- Carries a drone's whole battery current, one way, from the battery socket to the power board. Datum: the axis of the socket's M6 terminal.
- The terminal's face and the board's top are level.
- The board's edge lies 77 mm from the datum. Its bare copper land, for soldering, runs on from there to 111 mm.
- An identical conductor of the other pole lies parallel, 22 mm away between centrelines; keep at least 5 mm of air between them.
- Current: 43 A in hover, up to 232 A in short bursts.
- Damp air and vibration.
- 600 a year.

Since both ends are level, a flat strip does the job, and a laser cuts it from 2 mm copper without tooling. I make it 16 mm wide, which leaves 6 mm to its neighbour.

That gives 32 mm². Over the free 77 mm the resistance is 0.0000172 Ω mm × 77 / 32 = 41 µΩ, so the worst burst heats it by 2.2 W and hover by less than 0.1 W.

The strip is 119 mm long. It overlaps the board by 34 mm, a solder joint of about 540 mm². At the other end a 6.6 mm hole for the M6 screw sits 8 mm from the edge. The corners are rounded by 2 mm. Tin plating makes it solder well and keeps the terminal's contact from tarnishing.

The part in build123d (millimetres):

```python
"""Bus bar. 32 mm2 of copper from a terminal of the battery socket to its land on the power board"""

from build123d import *

CLEAR = {3: 3.4, 4: 4.5, 5: 5.5, 6: 6.6}
SOCKET_Y = 145
BUS_W = 16
BUS_T = 2
BUS_END = 34

with BuildPart() as bar:
    with BuildSketch():
        with Locations((0, BUS_W / 2)):
            RectangleRounded(BUS_W, SOCKET_Y - BUS_END + BUS_W / 2, 2, align=(Align.CENTER, Align.MAX))
        Circle(CLEAR[6] / 2, mode=Mode.SUBTRACT)
    extrude(amount=BUS_T)

result = bar.part
```
